Three identical frames stand across a robot, between the lid of its hull and the sheet deck 165 mm above, and hold up the deck and a camera mast. The datum is the robot's centre line and the line of the deck screws. Those are M6, 269 mm to each side, at the front and rear frames only; the deck just rests on the middle one. The lid's M6 screws are 205 mm to each side and 40 mm further back, and the hull walls under the lid stand at 230 mm. The body leaves 295 mm to each side, but it is lowered over the frames, and the rim at its foot leaves only 282 mm.

At the rear frame, 8 mm ahead of the datum line, nuts 8 mm across protrude under the deck, 49 and 147 mm to each side. A thick cable harness has to run fore and aft through the frames. Somebody leaning on the mast pushes the deck with 200 N fore or aft, shared by two frames. It is dry inside; 120 a year.

Top and bottom screws lie on different lines, so a Z section suits: the upper flange runs forward under the deck and the lower one back over the lid. Both sets of screws can then be reached. It is one blank of 3 mm 5052-H32, laser-cut and folded.

The web is 560 mm wide at the deck and narrows to 460 mm, so that it stands over the hull's walls. Three windows of 112 × 104 mm let the harness through. They leave about 136 mm of web at their narrowest. With 100 N at the top of each frame, the bending there is 11 N·m and the stress 55 MPa. It is higher in the lower flange, which only two screws hold to the lid: 16.5 N·m, shared by about 50 mm of flange at each screw, makes 110 MPa. 5052-H32 yields at about 160 MPa, so it holds. The frame stays soft fore and aft, which I accept. The windows' bare cut edges can chafe the harness as the robot shakes, so each gets a push-on rubber edge trim for 3 mm sheet, 0.4 m long, before the cables go in. That is 1.2 m of bought trim a frame. It takes about 3 mm off each side of a window, which leaves the harness 106 × 98 mm.

The upper flange has 8.7 mm holes for pressed-in M6 nuts, since nobody can hold a nut under a closed deck. Four slots, 14 mm wide, clear the nuts that protrude from the deck.

The part in FreeCAD (millimetres):

```python
"""Deck frame. A Z section across the body, about the line of its deck screws. The front is toward -y; z is the height over the ground, with the lid's top at 383.5."""

import math
import FreeCAD as App
import Part
from FreeCAD import Vector

CARCASS, TREAD = 8, 12
SPROCKET_AT = (138, 254)
SPROCKET_R = 82
HULL_HALF = 230
TRACK_GAP = 25  # over the tread at the sprocket, for a finger or a stone (ISO 13854)
HULL_TOP = SPROCKET_AT[1] + SPROCKET_R + CARCASS + TREAD + TRACK_GAP
HULL_SCREW_X = 205
SKIN = 1.5
DECK_Z = 550
FRAME_T = 3
FRAME_FLANGE = 38
FRAME_HALF_TOP = 280
DECK_SCREW_X = 269
FRAME_WINDOWS, FRAME_WINDOW = (-140, 0, 140), (112, 104)
LID_T = 2.5
LID_TOP = HULL_TOP + LID_T
HATCH_Y = 700
HATCH_SCREWS = [*((x, HATCH_Y + s * 133) for x in (-147, -49, 49, 147) for s in (-1, 1)), (-147, HATCH_Y), (147, HATCH_Y)]
CLEAR = {2.5: 2.9, 3: 3.4, 4: 4.5, 5: 5.5, 6: 6.6, 8: 9, 10: 11, 12: 13.5}
CLINCH = {4: (5.4, 7.9, 2), 5: (6.4, 8.7, 2), 6: (8.7, 11, 4)}  # hole, body, height


def hole(d, depth, x, y, z):
    return Part.makeCylinder(d / 2, depth, Vector(x, y, z - depth))


def mirrored(half):
    return half + [(-a, b) for a, b in half[::-1]]


UNDER_DECK = DECK_Z - SKIN

web, top, low, knee = FRAME_FLANGE / 2, UNDER_DECK, LID_TOP + FRAME_T, LID_TOP + 40
t, r = FRAME_T, 4  # sheet and inner bend radius
x0 = -FRAME_HALF_TOP - 1


def line(y1, z1, y2, z2):
    return Part.LineSegment(Vector(x0, y1, z1), Vector(x0, y2, z2)).toShape()


def bend(y, z, radius, start):
    """A quarter circle about (y, z), from the start angle."""
    angles = [math.radians(start + a) for a in (0, 45, 90)]
    return Part.Arc(*[Vector(x0, y + radius * math.cos(a), z + radius * math.sin(a)) for a in angles]).toShape()


# The Z section, with the top flange to the front and the low one to the back
upper_y, upper_z = web - r - t, top - r - t
lower_y, lower_z = web + r, low + r
back = web + FRAME_FLANGE
section = Part.Wire([
    line(-web, top, upper_y, top),
    bend(upper_y, upper_z, r + t, 0),
    line(web, upper_z, web, lower_z),
    bend(lower_y, lower_z, r, 180),
    line(lower_y, low, back, low),
    line(back, low, back, low - t),
    line(back, low - t, lower_y, low - t),
    bend(lower_y, lower_z, r + t, 180),
    line(web - t, lower_z, web - t, upper_z),
    bend(upper_y, upper_z, r, 0),
    line(upper_y, top - t, -web, top - t),
    line(-web, top - t, -web, top),
])
frame = Part.Face(section).extrude(Vector(-2 * x0, 0, 0))

# The outline from the front, a little over the section at top, bottom, front and back
outline = [Vector(x, -web - 1, z) for x, z in mirrored([(HULL_HALF, LID_TOP - 1), (HULL_HALF, knee), (FRAME_HALF_TOP, top - 30), (FRAME_HALF_TOP, top + 1)])]
frame = frame.common(Part.Face(Part.makePolygon(outline + outline[:1])).extrude(Vector(0, 2 * FRAME_FLANGE + 2, 0)))

cuts = []
width, height = FRAME_WINDOW
for x in FRAME_WINDOWS:
    window = Part.makeBox(width, 3 * FRAME_T, height, Vector(x - width / 2, web - 2 * FRAME_T, (top + low - height) / 2))
    corners = [e for e in window.Edges if e.Length < 4 * FRAME_T]
    cuts.append(window.makeFillet(20, corners))  # a push-on rubber trim goes round each edge before the cables go in
for s in (-1, 1):
    cuts.append(hole(CLINCH[6][0], FRAME_T, s * DECK_SCREW_X, 0, top))
for x, y in HATCH_SCREWS:
    if y > HATCH_Y:
        cuts.append(Part.makeBox(14, 34, FRAME_T, Vector(x - 7, -web - 17, top - FRAME_T)))  # clears the hatch's nuts
for s in (-1, 1):
    cuts.append(hole(CLEAR[6], FRAME_T, s * HULL_SCREW_X, FRAME_FLANGE + 2, low))

result = frame.cut(cuts)
Part.show(result)
```
